- Top surface of a gas flow controller: closes it, marks four keys by touch and passes each press to a switch below.
- Lies on a flat plastic face, 90 × 37 mm with R0.8 corners. Datum: its centre, x lengthwise, z up.
- Switch buttons: 3.5 mm across, tops at z = −0.1, at (20.7, 0), (37.3, 0) and (29, ±8.3). Each: 1 N, 0.25 mm travel.
- One well surrounds them: 29 mm across, 0.5 mm deep, at (29, 0).
- Display pane: 27 mm square, flush, at (−13, 0). Keep 24.5 mm square visible.
- Light guides rise to z = 0.25: two bars 2.5 mm wide at x = −32, spanning y −13 to 8.5 and 11 to 13; one round, 4.7 mm, at (19, 10.5), inside an 8 mm land.
- Press under 4 N; no gaps at the keys; damp cloth; −10 to 60 °C.
- 4,000 a year.

A key that moves under a finger yet has no gap round it calls for one unbroken film that bends. I use 0.25 mm polycarbonate, embossed warm, with the openings routed afterwards, and bonded all round. That thickness brings the surface level with the light guides, so a cloth doesn't catch. 

To work a switch the film sinks 0.1 + 0.25 = 0.35 mm, within the 0.5 mm well. I expect a press of 2.5 to 3 N, to be tested.

Each key is a hollow rim 0.5 mm high and 9.8 mm across, round a 6.4 mm flat.  At least 1.3 mm of flat film is left to bend between rims and well edge.

The display opening is 24.5 mm square, so the film laps the pane by 1.25 mm all round. Openings clear the light guides by 0.2 mm a side. The outline stops 0.2 mm inside the top's edge, so a slightly misplaced film doesn't overhang.

CAD program (CadQuery, mm):

```python
"""Overlay. The film is whole over the switches. Each key is an embossed rim, inside which it gives to a finger."""

import cadquery as cq

LENGTH = 90
WIDTH = 37
FILM_T = 0.25
SCREEN_X = -13
VIEW = 24.5
BAR_X = -32
BAR_T = 2.5
BAR_SPANS = [(-13, 8.5), (11, 13)]
LAMP_AT = (19, 10.5)
LAMP_HOLE = 5.1
WINDOWS = [(SCREEN_X, 0, VIEW, VIEW), *((BAR_X, (low + high) / 2, BAR_T + 0.4, high - low + 0.4) for low, high in BAR_SPANS)]
WINDOW_R = 0.55
KEY_X = 29
KEY_STEP = 8.3
KEY_D = 9
KEY_PROUD = 0.5
KEYS = [(KEY_X - KEY_STEP, 0), (KEY_X, KEY_STEP), (KEY_X + KEY_STEP, 0), (KEY_X, -KEY_STEP)]


def half_section(*corners):
    """Half section of a round piece, from (diameter, z) corners."""
    return cq.Workplane("XZ").polyline([(d / 2, z) for d, z in corners]).close()


def top_openings():
    openings = cq.Workplane("XY").pushPoints([LAMP_AT]).circle(LAMP_HOLE / 2).extrude(FILM_T)
    for x, y, length, width in WINDOWS:
        window = cq.Workplane("XY").center(x, y).rect(length, width).extrude(FILM_T).edges("|Z").fillet(WINDOW_R)
        openings = openings.union(window)
    return openings


def key_rim():
    section = half_section((KEY_D - 2.6, 0), (KEY_D - 1.4, KEY_PROUD), (KEY_D - 0.4, KEY_PROUD), (KEY_D + 0.8, 0))
    return section.revolve(360, (0, 0, 0), (0, 1, 0))


rim = key_rim()
overlay = (
    cq.Workplane("XY")
    .rect(LENGTH - 0.4, WIDTH - 0.4)
    .extrude(FILM_T)
    .edges("|Z")
    .fillet(0.6)
    .cut(top_openings())
)
for x, y in KEYS:
    overlay = overlay.union(rim.translate((x, y, FILM_T))).cut(rim.translate((x, y, 0)))

result = overlay
```
